The vertical ram of a gantry robot needs an end stop near its top and another near its foot. Each holds a polyurethane buffer, 28 mm across, with an M8 stud 10 mm long, which meets the edge of a fixed 20 mm plate lying 10 to 30 mm in front of the ram's face. That face is aluminium, 80 mm wide and 14 mm thick. The ram with its load, 181 kg, may rest on the stop with 1.8 kN, and can arrive at 0.2 m/s with about 4 J. We need 120 a year.

The buffer must push on the middle of the plate's edge, so its stud goes in 20 mm from the ram's face. The block is 34 mm high, level with the buffer's outer edge, and so backs it fully.

The ram's wall is soft and only 14 mm thick, so I spread the load over four M8x40 screws, 24 mm apart across and 21 mm along. Their heads are sunk 8.5 mm, which lets the screws use the whole wall. At 25 N m each clamps with about 15.6 kN. With a friction of 0.15 the four hold 9.4 kN against sliding, five times the resting load.

That pattern and the blind buffer thread between the screws lead to a block of 60 x 45 mm. S235 flat bar of 60 x 35 mm is sawn to 45 mm lengths. Only the face toward the ram, which brings the block to 34 mm, and the holes are milled. It is zinc-plated.

The part in FreeCAD (millimetres):

```python
"""Stop block.

It is drawn lying down: the ram's face is at z = 0, and z points away from the ram. y runs along the ram, toward the plate that the buffer meets; the buffer sits on the end at y = 0.
"""

import FreeCAD as App
import Part
from FreeCAD import Vector

UP = Vector(0, 0, 1)
BACK = Vector(0, 1, 0)
PITCH = {5: 0.8, 6: 1, 8: 1.25, 10: 1.5, 12: 1.75, 16: 2, 20: 2.5}
CLEARANCE = {5: 5.5, 6: 6.6, 8: 9, 10: 11, 12: 13.5, 16: 17.5}
COUNTERBORE = {6: 11, 8: 14, 10: 18, 12: 20}


def clear(screw, at, out, depth):
    """Clearance holes, counterbored for the socket head."""
    holes = []
    for p in at:
        holes.append(Part.makeCylinder(CLEARANCE[screw] / 2, depth, p, -out))
        holes.append(Part.makeCylinder(COUNTERBORE[screw] / 2, screw + 0.5, p, -out))
    return holes


def tapped(screw, at, out, depth):
    """Blind tapped holes."""
    pitch = PITCH[screw]
    drilled = depth + 2.5 * pitch  # how deep the drill's full diameter goes
    holes = []
    for p in at:
        holes.append(Part.makeCylinder(screw / 2, depth, p, -out))
        holes.append(Part.makeCylinder(screw / 2 - pitch / 2, drilled, p, -out))
    return holes


def grid(xs, ys, z):
    return [Vector(x, y, z) for x in xs for y in ys]


PLATE = 20  # thickness of the plate that the buffer meets
RAM_GAP = 10
STOP_BLOCK = (60, 45, 34)
STUD_L = 10
STOP_HOLES = {"screws": clear(8, grid((-12, 12), (-33, -12), STOP_BLOCK[2]), UP, STOP_BLOCK[2]),
              "buffer": tapped(8, [Vector(0, 0, RAM_GAP + PLATE / 2)], BACK, STUD_L + 2)}

part = Part.makeBox(*STOP_BLOCK, Vector(-STOP_BLOCK[0] / 2, -STOP_BLOCK[1], 0))
for holes in STOP_HOLES.values():
    for hole in holes:
        part = part.cut(hole)

result = part.removeSplitter()
Part.show(result)
```
